Two cables enter the open rear end of a robot's upper arm and flex there each time the shoulder turns, through 110 degrees. Design the piece that closes the end and protects them.
- The arm is a rectangular aluminium tube, 50 x 80 mm outside with a 2 mm wall, sawn square.
- From the centre of the tube's section, the cables pass 9 and 16 mm toward one 80 mm side and 30 mm toward the top. They are 7 and 4.5 mm thick.
- Inside the tube, the first obstruction is a dowel 13 mm from the end.
- Outside, the piece may not stand beyond the tube's outline, because the arm swings close past a cover.
- It carries no load but the cables' rubbing, and must stay in place under vibration.
- Dew and petals should stay out as far as possible.
- 10 a year.

The sawn aluminium edge would cut into the cables, so they should touch only plastic. I print the cap in PA12 powder, which is tough and needs no mould at this number.

A plate 2 mm thick covers the tube's end and matches its 50 x 80 mm outline, so nothing catches as the arm swings. Behind it a hollow plug, 45.5 x 75.5 mm with 2 mm walls, enters the 46 x 76 mm bore. The half millimetre of play suits a printed part and leaves room for glue. The plug is 10 mm long, which stops 3 mm short of the dowel, and its front edge is chamfered for entry.

The cables pass through a rounded slot of 18 x 11 mm, centred 12 mm to the side and 30 mm up. Together they span about 13 mm, so both lie side by side with room to shift as the shoulder moves. The rest of the end stays closed.

On a square outer edge the cables would chafe as they flex, so the slot's outer edge is rounded to a radius of 1.5 mm. That widens its mouth to 21 x 14 mm, which still lies 2.5 mm inside the cap's outline.

The part in CadQuery (millimetres):

```python
"""Arm cap. x points into the tube, whose sawn end lies at x = -42, and z to its top; the centre of its section is at y = 86, z = 0."""

import cadquery as cq

LEAD_IN = 0.5
PRINT_PLAY = 0.5
TUBE_CORNER = 2
ARM_TUBE, TUBE_WALL, ARM_Y = (50, 80), 2, 86
ARM_FROM = -42
ARM_CAP_T, ARM_CAP_PLUG, ARM_CAP_WAY, ARM_CAP_WAY_AT = 2, 10, (18, 11), (98, 30)  # keeps the cables off the tube's edge
ARM_CAP_ROUND = 1.5  # on the slot's outer edge, where the cables flex


def slab(y, z, radius, start, end, at=(ARM_Y, 0)):
    """A plate with round corners, from start to end along x."""
    return (
        cq.Workplane("YZ", origin=(start, *at))
        .box(y, z, end - start, centered=(True, True, False))
        .edges("|X")
        .fillet(radius)
    )


def make_arm_cap():
    y, z = (size - 2 * TUBE_WALL - PRINT_PLAY for size in ARM_TUBE)
    plug = (
        slab(y, z, 2, ARM_FROM, ARM_FROM + ARM_CAP_PLUG)
        .faces(">X")
        .edges()
        .chamfer(LEAD_IN)
        .cut(slab(y - 4, z - 4, 1, ARM_FROM, ARM_FROM + ARM_CAP_PLUG))
    )
    plate = slab(*ARM_TUBE, TUBE_CORNER, ARM_FROM - ARM_CAP_T, ARM_FROM).cut(
        slab(*ARM_CAP_WAY, 5, ARM_FROM - ARM_CAP_T, ARM_FROM, ARM_CAP_WAY_AT)
    )
    rim = plate.faces("<X").val().innerWires()[0].Edges()
    plate = plate.newObject(rim).fillet(ARM_CAP_ROUND)
    return plate.union(plug)


result = make_arm_cap()
```
